The rear corners of a truck's overhead guard are rolled steel posts. Each needs an upright inside it that helps to carry the roof and brings cables up from the console. Heights are above the floor.
- The post's inside corner has a radius of 120 mm, and the upright is fixed along it.
- The roof plate's underside is at 2,140 mm.
- Up to six cables of 4 to 5 mm enter at 1,070 mm and leave at 1,700, 1,808 and 2,090 mm, all on the side facing the forks. Four share the top exit.
- Every opening takes a rubber grommet made for a 22 mm hole.
- Allow 20 kN straight down for something falling on the roof.
- Make 600 a year, for indoor use.

A closed section does both jobs: it is stiff, and it hides the cables. I use S355 tube of 50 x 4 mm, sawn to 1,210 mm and painted after it is welded in. Round tube lies neatly in the rolled corner, and its 42 mm bore leaves ample room for six cables.

The tube runs from 930 mm to the roof plate at 2,140. Four holes of 22 mm are drilled through one wall only, at 140, 770, 878 and 1,160 mm from the foot, so the opposite wall stays whole. At a hole, 490 mm² of steel remains, and 20 kN gives 41 MPa on average. The centre of that steel lies 4 mm off the tube's axis, so bending adds 22 MPa: 63 MPa beside the hole. The hole's edge concentrates this up to about three times, to 190 MPa, where S355 yields at 355. Buckling is far off: with pinned ends the Euler load is about 218 kN.

Sawing, drilling and deburring are the only steps before welding.

The model, in OpenSCAD:

```openscad
// Post tube. z starts at its foot, 930 mm above the floor; the forks lie toward -x.

$fn = 96;

ROOF_Z = 2140;
POST_TUBE = 50;
POST_FOOT = 930;
GROMMET_D = 22;
TUBE_EXITS = [1070, 1700, 1808, 2090];
eps = 0.1;

module post_tube() {
    height = ROOF_Z - POST_FOOT;
    difference() {
        cylinder(d = POST_TUBE, h = height);
        translate([0, 0, -eps])
            cylinder(d = POST_TUBE - 8, h = height + 2 * eps);
        for (z = TUBE_EXITS)
            translate([0, 0, z - POST_FOOT])
                rotate([0, -90, 0])
                    cylinder(d = GROMMET_D, h = POST_TUBE / 2 + eps);
    }
}

post_tube();
```
